Each leg of a rover swings on two parallel links, and one link design serves all eight places, so eight are needed a year. Its pivots are 350 mm apart. At either end it straddles a lug 36.5 mm wide, or 38.5 mm over the plain bearings' flanges. On the side away from the other link, the lug ends 8 mm from the pivot's axis. Bushes of 12 mm outside diameter, with a 3.23 mm shank and a 2 mm outer flange, are pressed in from both sides, and 8 mm shoulder screws with a 50 mm shoulder pass through them, with a 1 mm shim. A spring strut, 30 mm thick, runs diagonally through the link. At the wheel end a shoulder stands 16 mm beyond the pivot, and the link must swing past it by 4° one way and 8° the other. Worst load: a side force bends the link in an S, with 213 N m at its inner end. Outdoors, with sand and stones.

A channel suits this: two flanges make the fork at both ends, and the web joins them. I cut it from 3 mm 5052, bend it, then ream the eyes through both flanges in one go so that they line up.

It is 45 mm wide outside. That gives 39 mm inside, enough for the lug with its bearings and for the strut, and 45 plus two bush flanges and the shim fills the 50 mm shoulder.

The side load bends the link in an S, and its 213 N m at the inner end make 5.1 kN in one flange over 42 mm. So the flanges are 30 mm deep at the eyes, where (30 − 12) × 3 = 54 mm² sees 94 MPa. Toward the middle the moment fades, and they taper to 16 mm.

The flanges end 15 mm beyond the pivot, with rounded corners, and the web stops at 13 mm, so both pass the shoulder. The web's inside lies 11 mm from the pivots' axis. At 8° its end comes down to 11 cos 8° − 13 sin 8° = 9.1 mm, which clears the lug by 1.1 mm in the middle. Over the lug's edges, 18.25 mm out, the 3 mm bends lower the inside to 8 + √(3² − 1.75²) = 10.4 mm, and its end comes down to 8.5 mm. That leaves 0.5 mm, and less where the lug widens into the shoulder: too little for bent sheet among sand. So the web must stop at 10 mm (`LINK_WEB_END`), where it keeps 10.4 cos 8° − 10 sin 8° − 8 = 0.9 mm.

The model, in build123d:

```python
"""Link."""

import math
from collections import namedtuple
from functools import cache
from build123d import *

CUT, KEEP = Mode.SUBTRACT, Mode.INTERSECT
DOWN = (0, 0, -1)
AHEAD = (0, 1, 0)
SIDE = Plane.YZ  # sketches in y and z, extruded along +x
FRONT = Plane.XZ  # sketches in x and z, extruded along -y
PITCH = {3: 0.5, 4: 0.7, 5: 0.8, 6: 1.0, 8: 1.25}
DRILL_POINT = 118
Holes = namedtuple("Holes", "kind d depth at along blind sink pitch", defaults=(DOWN, False, 0, 0))  # kind: drill, ream or tap


def grid(xs, ys, zs):
    return [(x, y, z) for x in xs for y in ys for z in zs]


def outline(corners, level=0, plane=Plane.XY):
    """A sketch through corners (x, y) or (x, y, radius)."""
    points, runs, edges = [Vector(*c[:2]) for c in corners], [], []
    for k, p in enumerate(points):
        a, b = (points[k - 1] - p).normalized(), (points[(k + 1) % len(points)] - p).normalized()
        r, half = (corners[k][2] if len(corners[k]) > 2 else 0), math.radians(a.get_angle(b)) / 2
        runs.append((p + a * (r / math.tan(half)), p + (a + b).normalized() * (r / math.sin(half) - r), p + b * (r / math.tan(half))) if r else (p, None, p))
    for (start, middle, end), following in zip(runs, runs[1:] + runs[:1]):
        if middle is not None:
            edges.append(Edge.make_three_point_arc(start, middle, end))
        if (following[0] - end).length > 1e-6:
            edges.append(Edge.make_line(end, following[0]))
    face = Face(Wire(edges))
    return plane.offset(level) * (face if face.normal_at().Z > 0 else -face)


def core_of(holes):
    """Diameter and depth of the drill that goes ahead of a tap or reamer."""
    pitch = holes.pitch or PITCH.get(holes.d, 0)
    return {"tap": (round(holes.d - pitch + 0.01, 1), holes.depth + 2.5 * pitch), "ream": (round(holes.d - 0.2, 1), holes.depth + 1)}.get(holes.kind, (holes.d, holes.depth))


def drill(*patterns):
    """Cuts patterns of holes in the part being built; threads are plain, at their major diameter."""
    tools = []
    for h in patterns:
        core, deep = core_of(h)
        mouth = [(h.sink, -1), (h.sink, 0), (h.d, (h.sink - h.d) / 2)] if h.sink else [(h.d, -1)]
        step = [(core, h.depth), (core, deep)] if core < h.d else []
        end = [(h.d, h.depth), *step, (0, deep + core / 2 / math.tan(math.radians(DRILL_POINT / 2)))] if h.blind else [(h.d, h.depth + 0.5), (0, h.depth + 0.5)]
        tool = Solid.revolve(outline([(d / 2, z) for d, z in [(0, -1), *mouth, *end]], plane=FRONT), 360, Axis.Z)
        tools += [Plane(p, z_dir=h.along) * tool for p in h.at]
    add(tools, mode=CUT)


LEG = 452
HUB_PIVOT = 41
KNUCKLE_PIVOT = 61
LINK = LEG - HUB_PIVOT - KNUCKLE_PIVOT
LINK_W, LINK_T, LINK_BEND_R, LINK_BACK, LINK_END = 45, 3, 3, 14, 15
LINK_DEEP, LINK_SHALLOW, LINK_TAPER, LINK_WEB_END = 30, 16, (40, 90), 13  # the web ends short, to swing past the shoulder
half_flange = [(-LINK_WEB_END, LINK_BACK - LINK_T - LINK_BEND_R, 0), (-LINK_END, 4, 5), (-LINK_END, LINK_BACK - LINK_DEEP, LINK_END), (LINK_TAPER[0], LINK_BACK - LINK_DEEP, 40), (LINK_TAPER[1], LINK_BACK - LINK_SHALLOW, 40)]
LINK_EDGE = half_flange + [(LINK - x, z, r) for x, z, r in half_flange[::-1]]
LINK_EYE = 12
LINK_HOLES = Holes("ream", LINK_EYE, LINK_W, grid((0, LINK), [-LINK_W / 2], [0]), AHEAD)


@cache
def make_link():
    r = LINK_BEND_R
    channel = lambda w, top, radius: outline([(-w, -LINK_DEEP), (w, -LINK_DEEP), (w, top, radius), (-w, top, radius)], -LINK_END, SIDE)
    with BuildPart() as link:
        extrude(channel(LINK_W / 2, LINK_BACK, r + LINK_T), LINK + 2 * LINK_END)
        extrude(channel(LINK_W / 2 - LINK_T, LINK_BACK - LINK_T, r), LINK + 2 * LINK_END, mode=CUT)
        extrude(outline([(-LINK_WEB_END, LINK_DEEP), *LINK_EDGE, (LINK + LINK_WEB_END, LINK_DEEP)], plane=FRONT), LINK_W, both=True, mode=KEEP)
        drill(LINK_HOLES)
    return link.part


result = make_link()
```
